Design the skin of a robot cell's front door. It closes an opening 720 × 930 mm; light steel tubes will be welded behind its edges. It carries a 3 kg monitor, and the operator must see the work below it.

From the opening's middle (x, y in mm):
- monitor: cut-out 396 × 254 at −120, 265; M4 screws 412 × 230
- touch panel: 192 × 138 at 234, 249
- three 22.3 mm controls: x = 175, 234, 293; y = 136
- pull: 34 × 80 at −313, −17; M3 screws 46 above and below
- keyboard flap: opening 400 × 148 at 0, −352; its pocket hangs on four M4 studs, 466 × 110
- hinges: M6 at x = 344, y = −387 ± 15 and 373 ± 15

Hands touch its edges all day. 40 a year.

At 40 a year this is laser-cut and folded sheet: 1.5 mm DC01, 716 × 926 mm, with 2 mm of gap all round. Its 16 mm flanges stiffen the rim. The corners are relieved, so that the folds do not tear.

The window takes what the fittings leave: 574 × 330 mm with 25 mm corners. I set it 14 mm toward the hinges, which leaves a 23 mm strip beside the pull. Between window and flap there are 29 mm. Strips that narrow add little stiffness, so the door relies on the tubes behind its edges.

The hinges screw into M6 clinch nuts in 8.7 mm holes. Window and pocket hang on M4 studs pressed in flush, so their fixings do not show in front.

The edges of outline, window and flap opening are broken by 0.3 mm. The door is too large to tumble, so this is brushed by hand.

CAD program (CadQuery, mm):

```python
"""Front door."""

import cadquery as cq

WIDTH = 800
TUBE = 40
SKIN, BEND_R = 1.5, 1.5
RELIEF = SKIN + BEND_R + 1  # at the corners of a folded tray
EDGE_BREAK = 0.3  # on the cut edges that a hand meets, where a piece is too large to tumble
BAY_W = WIDTH - 2 * TUBE
POST_X = (WIDTH - TUBE) / 2
GAP, FLANGE = 2, 16
GUARD_H = 1010
GUARD_BAY = GUARD_H - 2 * TUBE
DOOR_W, DOOR_H = BAY_W - 2 * GAP, GUARD_BAY - 2 * GAP
WINDOW_AT = (14, -84)
WINDOW = (574, 330)
WINDOW_R = 25
WINDOW_STUD_X = (-270, -90, 90, 270)
STUD_OUT = 11
MONITOR_AT = (-120, 265)
MONITOR_CUT, MONITOR_SCREWS = (396, 254), (412, 230)
PANEL_AT = (234, 249)
PANEL_CUT = (192, 138)
BUTTON_Y, BUTTON_PITCH, BUTTON_HOLE = 136, 59, 22.3  # 22 mm controls to IEC 60947-5-1
PULL_AT = (-313, -17)
PULL_CUT, PULL_SCREW_Y = (34, 80), 46
HINGE_X = 362
HINGE_Y = (-387, 373)
HINGE_PITCH = 30
HINGE_HOLE_X = POST_X - HINGE_X
FLAP_Y = -352
FLAP_OPENING = (400, 148)
FLAP_BOX_STUDS = (466, 110)
CLINCH = {4: (5.4, 7.9, 2), 6: (8.7, 11, 4)}  # a clinch nut's hole, body and height
CLEAR = {3: 3.4, 4: 4.5, 5: 5.5, 6: 6.6, 8: 9}
BOTH = (-1, 1)


def corners(width, height, centre=(0, 0)):
    return [(centre[0] + i * width / 2, centre[1] + j * height / 2) for i in BOTH for j in BOTH]


def slab(size, radius, z0, z1, at=(0, 0)):
    """A rectangle with round corners, from z0 to z1."""
    return (
        cq.Workplane("XY")
        .box(size[0], size[1], z1 - z0, centered=(True, True, False))
        .edges("|Z")
        .fillet(radius)
        .translate((at[0], at[1], z0))
    )


def drilled(points, diameter, depth):
    return cq.Workplane("XY").pushPoints(points).circle(diameter / 2).extrude(-depth)


def folded(plane, width, flange, half):
    """A sheet with a flange folded down at each side; it reaches half to each side of the plane."""
    outer = width / 2
    inner = outer - SKIN
    bend = SKIN + BEND_R
    flat = outer - bend
    return (
        cq.Workplane(plane)
        .moveTo(-outer, -flange)
        .lineTo(-outer, -bend)
        .tangentArcPoint((-flat, 0), relative=False)
        .lineTo(flat, 0)
        .tangentArcPoint((outer, -bend), relative=False)
        .lineTo(outer, -flange)
        .lineTo(inner, -flange)
        .lineTo(inner, -bend)
        .tangentArcPoint((flat, -SKIN), relative=False)
        .lineTo(-flat, -SKIN)
        .tangentArcPoint((-inner, -bend), relative=False)
        .lineTo(-inner, -flange)
        .close()
        .extrude(half, both=True)
    )


def tray(width, height, flange):
    """A door leaf: its face on z = 0, its flanges folded toward -z, its corners relieved."""
    sides = folded("XZ", width, flange, height / 2 - RELIEF)
    ends = folded("YZ", height, flange, width / 2 - RELIEF)
    return sides.union(ends)


def break_edges(sheet, *openings):
    """Breaks the cut edges of a folded piece's flanges, and of its openings of these (size, centre), on both sides."""

    def is_cut(edge):
        c = edge.Center()
        if c.z < -FLANGE / 2:
            return edge.Length() > FLANGE / 2
        on_skin = abs(c.z + SKIN / 2) > SKIN / 4
        return on_skin and any(
            abs(c.x - at[0]) < size[0] / 2 + 1 and abs(c.y - at[1]) < size[1] / 2 + 1
            for size, at in openings
        )

    return sheet.edges().filter(is_cut).chamfer(EDGE_BREAK)


DOOR_NUTS = [(HINGE_X - HINGE_HOLE_X, y + s * HINGE_PITCH / 2) for y in HINGE_Y for s in BOTH]
BUTTONS = [(PANEL_AT[0] + s * BUTTON_PITCH, BUTTON_Y) for s in (-1, 0, 1)]
PULL_SCREWS = [(PULL_AT[0], PULL_AT[1] + s * PULL_SCREW_Y) for s in BOTH]
FRONT_STUDS = [
    (WINDOW_AT[0] + x, WINDOW_AT[1] + s * (WINDOW[1] / 2 + STUD_OUT)) for x in WINDOW_STUD_X for s in BOTH
]
BOX_STUDS = corners(*FLAP_BOX_STUDS, (0, FLAP_Y))


deburred = True

door = (
    tray(DOOR_W, DOOR_H, FLANGE)
    .cut(slab(WINDOW, WINDOW_R, -SKIN, 0, WINDOW_AT))
    .cut(slab(PULL_CUT, 4, -SKIN, 0, PULL_AT))
    .cut(drilled(PULL_SCREWS, CLEAR[3], SKIN))
    .cut(drilled(DOOR_NUTS, CLINCH[6][0], SKIN))
    .cut(drilled(FRONT_STUDS + BOX_STUDS, 4, SKIN))  # for M4 clinch studs
    .cut(slab(MONITOR_CUT, 3, -SKIN, 0, MONITOR_AT))
    .cut(drilled(corners(*MONITOR_SCREWS, MONITOR_AT), CLEAR[4], SKIN))
    .cut(slab(PANEL_CUT, 2, -SKIN, 0, PANEL_AT))
    .cut(drilled(BUTTONS, BUTTON_HOLE, SKIN))
    .cut(slab(FLAP_OPENING, 1, -SKIN, 0, (0, FLAP_Y)))
)
if deburred:
    door = break_edges(door, (WINDOW, WINDOW_AT), (FLAP_OPENING, (0, FLAP_Y)))

result = door
```
